The lower skin of an unmanned aeroplane's wing is plastic sheet, 1 mm thick, and would buckle and flutter between two ribs. This part fills the bay behind it and ties it to the main spar. Fore-and-aft distances are from the spar's centre line.

- The ribs' facing sides are 983 mm apart.
- The skin follows the underside of NACA 3418, with a chord of 507 mm at the inner rib and 416 mm at the outer. The nose is 165 and 106 mm ahead of the spar's centre.
- The spar is 37 mm wide. Its underside lies 21.4 mm below the chord plane at the inner rib, and 16.8 mm at the outer.
- The rear spar is 158 mm behind.
- A similar part under the upper skin meets this one at the chord plane, and is bonded to it.
- A servo, its opening in the skin and the cover's nuts need the room from 48 mm behind the spar's centre aft, up to 116 mm inboard of the outer rib.
- Air load 1.6 kPa; in a pull-up this skin is in tension.
- Six a year, as light as possible.

The skin needs support everywhere but little strength, so I choose rigid foam, routed from a slab. A solid block would add weight in the middle of the wing, where it does nothing. I hollow it to an arch that is 4 mm thick against the skin. That is enough for a side that is mostly in tension.

The arch stands on two feet, 5 mm wide, at the chord plane, where they are glued to the part above. Inside corners have a 10 mm radius, which suits a round-nosed cutter and keeps the foam from tearing there.

Toward the spar the arch swells to 12 mm. A flat seat is then cut into it, 0.1 mm clear of the spar for glue, and about 8 mm of foam is left between spar and skin. This is the tie between them.

At the outer end a notch, 121 mm long, starts 44 mm behind the spar's centre and runs out at the rear. It clears servo, opening and nuts. The front of the core still runs on to the rib. Each end has 0.3 mm of play, so the core goes in from below without force.

CAD program (CadQuery, mm):

```python
"""Lower core 3 left.

It is drawn in its place in the aeroplane: x runs outboard from the middle, y aft, and z up from the floor.
The spar's centre line lies at y = -70, the chord plane at z = 660, and the inner rib's face at x = 1804.
"""

import math
import cadquery as cq

BOND = 0.1  # glue line under a skin
RIB_T = 4
ROOT_X = 365
TIP_X = 3400
CHORD_Z = 660
ROOT_NOSE, ROOT_TAIL = -320, 320
WING = (ROOT_X, TIP_X, ROOT_NOSE, ROOT_TAIL, -140, 220, CHORD_Z, 0.18, 0.03)
WING_WALL = 1
SPLIT_X = 1802
SPAR_Y = -70
CAP_W = 35
WEB_T = 1
RIB_RIM = 7
CORE_NOSE, CORE_REAR_Y, CORE_PLAY, CORE_LEG, CORE_R = 0.11, 83, 0.3, 5, 10  # nose (root of its share of the chord), rear y, play at the ribs, feet, their radius
CORE_T, CORE_PAD = 4, (12, 30)  # thickness; thickness and reach of the pad over the spar
SERVO_BAY = (-134, 36, -26)  # notch in the lower core: from the horn's x, and front y
AILERON_HORN_X = 2800
SERVO_BELOW = 13
WING_RIBS = [SPLIT_X, AILERON_HORN_X - SERVO_BELOW + RIB_T / 2]


def steps(first, last, count):
    return [first + (last - first) * k / (count - 1) for k in range(count)]


def solve(rising, low, high):
    """Where a rising function passes through 0."""
    for _ in range(40):
        mid = (low + high) / 2
        low, high = (mid, high) if rising(mid) < 0 else (low, mid)
    return mid


def spline(points):
    return cq.Edge.makeSpline(points, parameters=list(range(len(points))))


def ordinate(t, thick, camber):
    """The lower side of a four-digit aerofoil at t squared of its chord, as a share of the chord."""
    c = t * t
    half = 5 * thick * (0.2969 * t - 0.126 * c - 0.3516 * c**2 + 0.2843 * c**3 - 0.1 * c**4)
    return half - camber * (c * (0.8 - c) / 0.16 if c < 0.4 else (0.2 + c * (0.8 - c)) / 0.36)


def foil(x, t):
    """The lower face of the wing."""
    x0, x1, nose0, tail0, nose1, tail1, z, thick, camber = WING
    f = (x - x0) / (x1 - x0)
    nose, tail = nose0 + (nose1 - nose0) * f, tail0 + (tail1 - tail0) * f
    return cq.Vector(x, nose + (tail - nose) * t * t, z - (tail - nose) * ordinate(t, thick, camber))


def inward(x, t):
    return (foil(x + 0.5, t) - foil(x - 0.5, t)).cross(foil(x, t + 0.002) - foil(x, t - 0.002)).normalized()


def under(x, t, depth):
    """The point that lies `depth` under the surface, in its section at x."""
    at = x
    for _ in range(5):
        point = foil(at, t) + inward(at, t) * depth
        miss = x - point.x
        at += miss
        if abs(miss) < 0.002:
            break
    return cq.Vector(x, point.y, point.z)


def chord_at(x, y, depth):
    return solve(lambda t: under(x, t, depth).y - y, 0.1, 1)


def height(x, y, depth):
    return under(x, chord_at(x, y, depth), depth).z


SPAR_FRONT, SPAR_BACK = SPAR_Y - CAP_W / 2 - WEB_T, SPAR_Y + CAP_W / 2 + WEB_T
SPAR_EDGES = [round(max(height(x, y, WING_WALL) for y in (SPAR_FRONT, SPAR_BACK)) + RIB_RIM) for x in (ROOT_X, TIP_X)]


def spar_z(x):
    root, tip = SPAR_EDGES
    return root + (tip - root) * (x - ROOT_X) / (TIP_X - ROOT_X)


def core_section(x):
    depth = WING_WALL + BOND
    return [under(x, t, depth) for t in steps(CORE_NOSE, chord_at(x, CORE_REAR_Y, depth), 23)]


def core_outline(x):
    run, base = core_section(x), CHORD_Z - BOND / 2
    rear, front = cq.Vector(x, run[-1].y, base), cq.Vector(x, run[0].y, base)
    return cq.Wire.assembleEdges([
        spline(run),
        cq.Edge.makeLine(run[-1], rear),
        cq.Edge.makeLine(rear, front),
        cq.Edge.makeLine(front, run[0]),
    ])


def core_roof(x):
    """The inside of a core's arch."""
    wall = WING_WALL + BOND + CORE_T
    ys = core_section(x)[0].y + CORE_LEG + CORE_R, SPAR_Y, CORE_REAR_Y - CORE_LEG - CORE_R
    first, spar, last = (chord_at(x, y, wall + CORE_R) for y in ys)

    def pad(y):
        return (CORE_PAD[0] - CORE_T) * math.exp(-((y - SPAR_Y) / CORE_PAD[1]) ** 2)

    return [under(x, t, wall + pad(foil(x, t).y)) for t in steps(first, spar, 15) + steps(spar, last, 12)[1:]]


def core_hollow(x):
    roof = spline(core_roof(x))
    edges, feet = [roof], []
    for end, way in ((0, -1), (1, 1)):
        along, start = roof.tangentAt(end), roof.positionAt(end)
        leg = start + cq.Vector(0, way - along.z, along.y) * CORE_R
        feet.append(cq.Vector(x, leg.y, CHORD_Z + 3 * CORE_R))
        edges += [cq.Edge.makeTangentArc(start, along * way, leg), cq.Edge.makeLine(leg, feet[-1])]
    return cq.Wire.assembleEdges([*edges, cq.Edge.makeLine(*feet)])


def core_seat(x):
    """The height at which a core lies on its spar cap."""
    return spar_z(x) - BOND


def core_notch():
    inboard, outboard, front = SERVO_BAY
    rear = 2 * CORE_REAR_Y
    return (
        cq.Workplane("XY")
        .box(outboard - inboard, rear - front, 800, centered=(True, True, False))
        .edges("|Z")
        .fillet(12)
        .translate((AILERON_HORN_X + (inboard + outboard) / 2, (front + rear) / 2, 0))
    )


def wing_core():
    x0, x1 = WING_RIBS[0] + RIB_T / 2 + CORE_PLAY, WING_RIBS[1] - RIB_T / 2 - CORE_PLAY
    body = cq.Solid.makeLoft([core_outline(x) for x in (x0, x1)], True)
    hollow = cq.Solid.makeLoft([core_hollow(x) for x in (x0, x1)], True)
    spar = (
        cq.Workplane("XZ", origin=(0, SPAR_Y, 0))
        .polyline([(x0, CHORD_Z), (x1, CHORD_Z), (x1, core_seat(x1)), (x0, core_seat(x0))])
        .close()
        .extrude(SPAR_BACK - SPAR_Y + BOND, both=True)
    )
    return cq.Workplane(obj=body).cut(cq.Workplane(obj=hollow)).cut(spar).cut(core_notch())


result = wing_core()
```
